We need 60 a year of a post that holds up the head end of a patient table; two stand 84 mm apart, centre to centre, on a welded steel bar 40 mm wide. Measured from the post's foot, a steel cross plate 10 mm thick is welded to its footward face from 730 mm upward, the table's underside is at 790 mm, and two rubber mounts with M4 studs 10 mm long screw into the middle of the same face at 510 and 630 mm to steady the covers. With a 135 kg patient over one side beam, 190 mm from the middle, one post is pressed with 3.7 kN while the other is pulled with 2.3 kN.

The load is small for steel, so welding and the mounts settle the section. I take 40 × 40 mm box section with 4 mm walls in S235, as wide as the bar below, sawn square to 780 mm. That leaves 10 mm under the table and 50 mm of height for the weld to the cross plate.

The section has about 548 mm², so 3.7 kN gives 7 MPa. The load comes in through the middle of the cross plate, 25 mm off the post's axis, and so also bends the post with 93 N m. On a section modulus of about 5800 mm³ that adds 16 MPa: 23 MPa in all, a tenth of S235's yield. Even taken as free at the top, it would buckle only near 100 kN.

The 4 mm wall takes the M4 threads directly, with more than five turns, so no nuts or inserts are needed inside a closed tube. The studs' ends stand free in the hollow. Both holes are drilled in a jig and tapped before welding, and powder coating follows with the whole frame, with plugs in the threads to keep the powder out.

The model, in CadQuery:

```python
"""Nose post."""

import cadquery as cq

BAR, RAIL_H, BOX_WALL, BOX_R = 40, 60, 4, 6
FRAME_LOW = 30
FRAME_TOP = FRAME_LOW + RAIL_H
NOSE_POST_TOP = 870
MOUNT_Z = (600, 720)
TAP = 4


def box_bar(side, radius, length):
    return (
        cq.Workplane("XY")
        .rect(side, side)
        .extrude(length)
        .edges("|Z")
        .fillet(radius)
    )


length = NOSE_POST_TOP - FRAME_TOP
post = box_bar(BAR, BOX_R, length).cut(
    box_bar(BAR - 2 * BOX_WALL, BOX_R - BOX_WALL, length)
)

taps = (
    cq.Workplane("YZ", origin=(BAR / 2, 0, 0))
    .pushPoints([(0, z - FRAME_TOP) for z in MOUNT_Z])
    .circle(TAP / 2)
    .extrude(-(BOX_WALL + 1))
)

result = post.cut(taps)
```
